Two landing legs of a 42 kg drone meet under its floor. This block holds both and passes their load to the thin fuselage skin.
- Datum: fuselage axis at the legs' station; y across, z up.
- Floor underside at z -72, 93 to each side. Skin inside: belly at z -98, half width 134 at z -14. Keep below z -8.
- Each leg is a strip 42 wide and 6.35 thick, top face at z -86, flat from y 18 to 66, then bending down. Its M5 screws are at y 27 and 45.
- The screws go into tapped plates, 18 x 36 x 7.94, centred at y 36.
- Landing at 3 g: 309 N up on each foot, at y 242.
- The skin flexes; glue must not peel.
- One per aircraft, 120 a year.

Each leg pries. 309 N acting 176 mm outside the bend makes 54 N m, held by screws only 39 and 21 mm inside it. The screws pull about 1,080 and 580 N, and the knee pushes up with nearly 2 kN. So the nylon is solid over the knees and pocketed 12 mm deep elsewhere. The tapped plates sit in recesses above, so the screws clamp about 6 mm of nylon between metal and metal.

The 618 N from both legs must reach the skin without peeling the belly. Two ears, 1.5 thick with 3 mm ribs at their ends, rise along the sides to z -14. Each offers about 50 x 58 mm of glue, so the shear is near 0.1 MPa. They stand 0.5 off the skin to leave room for a thick elastic bond.

The block is 50 long, with a 42.6 slot that keeps the legs square. Curved ears and pockets in one piece, without a mould, mean printed PA12.

The model, in FreeCAD:

```python
"""Front gear block. Solid over the knee of each leg, which bears on it. Two ribbed ears hand the load to the fuselage's sides, so that the bond works in shear. The legs' station is at x = 315 here; y and z are as in the brief."""

import math
import FreeCAD as App
import Part
from FreeCAD import Vector

HANDS = (-1, 1)
RIM = 0.09  # half of the bond line between two half skins
BOND = 0.18  # bond line between a skin and what lies in it
LEAN = 0.04  # draft of a full section at its rim
HULL_WALL = 1.1
HULL_ROWS = (  # x, half width, height, depth, fullness above, fullness below
    (-520, 43, 46, 43, 2.2, 2.2), (-450, 63, 62, 57, 2.4, 2.6), (-350, 87, 88, 77, 2.6, 3.0), (-250, 106, 115, 94, 2.7, 3.1),
    (-150, 121, 135, 103, 2.8, 3.2), (50, 136, 151, 106, 2.8, 3.3), (230, 139, 158, 102, 2.8, 3.3), (380, 131, 154, 97, 2.8, 3.3),
    (520, 110, 135, 86, 2.6, 3.1), (650, 76, 98, 63, 2.3, 2.6), (740, 43, 53, 37, 2.1, 2.2), (770, 26, 30, 24, 2, 2), (790, 12, 12, 12, 2, 2))
REAR_FRAME_X = -79
WEB_Y = 93
FLOOR_Z = -72
FLOOR_TONGUE = 70
LEG_XS, LEG_Z = (315, -185), -86
LEG_WIDTH = 42
LEG_SCREW_YS = (27, 45)
GEAR_BLOCK_SIZE = (50, 136)
GEAR_EAR_TOP, GEAR_EAR_T, GEAR_EAR_GAP = -14, 1.5, 1  # the blocks' ears rise along the sides, clear of the floor's edges
GEAR_WALL, GEAR_EAR_BOND = 3, 0.5  # a block sits on the belly, and its ears stand off the sides by a thick line of elastic polyurethane
LEG_PLATE = (18, 36, 7.94)  # tapped, sunk in the top of the gear block
COAMING_INSET = HULL_WALL + BOND


def blend(rows, x):
    """The row at x, on curves that never overshoot the given rows and run on straight past the ends."""
    rates = [[(v - u) / (b[0] - a[0]) for u, v in zip(a, b)] for a, b in zip(rows, rows[1:])]
    slopes = [rates[0], *([2 * p * q / (p + q) if p * q > 0 else 0 for p, q in zip(a, b)] for a, b in zip(rates, rates[1:])), rates[-1]]
    k = min(max(sum(row[0] <= x for row in rows) - 1, 0), len(rows) - 2)
    step = rows[k + 1][0] - rows[k][0]
    t = (x - rows[k][0]) / step
    if not 0 <= t <= 1:
        return [u + rate * t * step for u, rate in zip(rows[k], rates[k])]
    return [(1 + 2 * t) * (1 - t) ** 2 * a + t * (1 - t) ** 2 * step * p + t * t * (3 - 2 * t) * b + t * t * (t - 1) * step * q
            for a, b, p, q in zip(rows[k], rows[k + 1], slopes[k], slopes[k + 1])]


def sounding(rows, x, y, z):
    """How deep a point lies under the body's surface."""
    def level(x, y, rise):
        _, half, above, below, full_above, full_below = blend(rows, x)
        high, n = (above, full_above) if z >= 0 else (below, full_below)
        return ((abs(y) / (half - LEAN * (n - 2) * min(rise, high))) ** n + (rise / high) ** n) ** (1 / n)

    e, rise = 0.01, abs(z)
    here = level(x, y, rise)
    size = math.hypot((level(x + e, y, rise) - level(x - e, y, rise)) / 2, (level(x, y + e, rise) - level(x, y - e, rise)) / 2, level(x, y, rise + e) - here)
    return (1 - here) * e / size


def reach(rows, start, way, inset=0):
    """Where a ray from inside the body comes to inset under its surface."""
    near, far = 0, 200 / math.hypot(*way)
    for _ in range(19):
        middle = (near + far) / 2
        point = tuple(s + w * middle for s, w in zip(start, way))
        near, far = (middle, far) if sounding(rows, *point) > inset else (near, middle)
    return point


def arch(rows, x, side, inset=0, count=12):
    """Points (y, z) of the half section above (side 1) or below (-1), from left to right."""
    row = blend(rows, x)
    turns = [k * math.pi / 2 / count for k in range(count + 1)]
    left = [reach(rows, (x, 0, side * RIM), (0, row[1] * math.cos(t), side * row[2 if side > 0 else 3] * math.sin(t)), inset)[1:] for t in turns]
    return left + [(-y, z) for y, z in left[-2::-1]]


def curve(points):
    spline = Part.BSplineCurve()
    spline.interpolate(Points=points, Parameters=[float(k) for k in range(len(points))])
    return spline.toShape()


def half_wire(points):
    """A half section through 3D points, closed along its rim."""
    points = [Vector(*p) for p in points]
    return Part.Wire([curve(points), Part.makeLine(points[-1], points[0])])


def stations(rows, x0, x1):
    """Places for the sections of a loft; they stand closer where the shape changes fast."""
    fine = [blend(rows, x0 + (x1 - x0) * k / 800) for k in range(801)]
    run = [0]
    for a, b in zip(fine, fine[1:]):
        run.append(run[-1] + math.hypot(b[0] - a[0], 3 * (b[1] - a[1]), 3 * (b[2] - a[2])))
    count = max(round(run[-1] / (14 + max(row[1] for row in rows) / 8)), 6)
    places = []
    for k in range(count):
        mark = run[-1] * k / count
        n = sum(r <= mark for r in run) - 1
        places.append(x0 + (x1 - x0) * (n + (mark - run[n]) / (run[n + 1] - run[n])) / 800)
    return places + [x1]


def half_body(rows, side, x0, x1, inset=0):
    """The upper or lower half of a solid body from x0 to x1."""
    wires = [half_wire([(x, y, z) for y, z in arch(rows, x, side, inset)]) for x in stations(rows, x0, x1)]
    return Part.makeLoft(wires, True, False, False, 8)


def box_under(x, y, top, length, width, height):
    """A box centred on (x, y) that hangs down from top."""
    return Part.makeBox(length, width, height, Vector(x - length / 2, y - width / 2, top - height))


def rounded_under(x, y, top, length, width, height, radius):
    """The same with rounded upright edges."""
    box = box_under(x, y, top, length, width, height)
    return box.makeFillet(radius, [e for e in box.Edges if e.BoundBox.ZLength > height / 2])


LEG_PLATE_Y = sum(LEG_SCREW_YS) / 2
x = LEG_XS[0]

(length, width), inset = GEAR_BLOCK_SIZE, HULL_WALL + GEAR_EAR_BOND
foot = (WEB_Y if x > REAR_FRAME_X else FLOOR_TONGUE) + GEAR_EAR_GAP
tip = min(reach(HULL_ROWS, (x + end * length / 2, 0, GEAR_EAR_TOP), (0, 1, 0), inset + GEAR_EAR_T + 1)[1] for end in HANDS)

core = box_under(x, 0, FLOOR_Z, length, width, 40)
core = core.common(half_body(HULL_ROWS, -1, x - length, x + length, COAMING_INSET))

hollows = box_under(x, 0, 0, length - 2 * GEAR_WALL, 300, -LEG_Z - GEAR_EAR_T)
hollows = hollows.common(half_body(HULL_ROWS, -1, x - length, x + length, inset + GEAR_EAR_T))

low = GEAR_EAR_TOP - 120
corners = [(-150, low), (150, low), (150, GEAR_EAR_TOP), (tip, GEAR_EAR_TOP), (foot, FLOOR_Z),
           (-foot, FLOOR_Z), (-tip, GEAR_EAR_TOP), (-150, GEAR_EAR_TOP), (-150, low)]
profile = Part.Face(Part.makePolygon([Vector(x - length / 2, y, z) for y, z in corners]))
block = profile.extrude(Vector(length, 0, 0))
block = block.common(half_body(HULL_ROWS, -1, x - length, x + length, inset))
block = block.cut(hollows)
block = block.fuse(core).removeSplitter()

# seat of the leg and its screws
block = block.cut(box_under(x, 0, LEG_Z, LEG_WIDTH + 0.6, 300, 40))
for y in LEG_SCREW_YS:
    for hand in HANDS:
        block = block.cut(Part.makeCylinder(5.5 / 2, 20, Vector(x, hand * y, LEG_Z - 1)))

# beds of the tapped plates
for hand in HANDS:
    block = block.cut(box_under(x, hand * LEG_PLATE_Y, FLOOR_Z, LEG_PLATE[0] + 0.5, LEG_PLATE[1] + 0.5, LEG_PLATE[2] + 0.2))

# pockets in the top
block = block.cut(rounded_under(x, 0, FLOOR_Z, length - 2 * GEAR_WALL, 30, 12, 4))
for end in HANDS:
    for hand in HANDS:
        block = block.cut(rounded_under(x + end * 33 / 2, hand * LEG_PLATE_Y, FLOOR_Z, 11, LEG_PLATE[1], 12, 4))

result = block.removeSplitter()
Part.show(result)
```
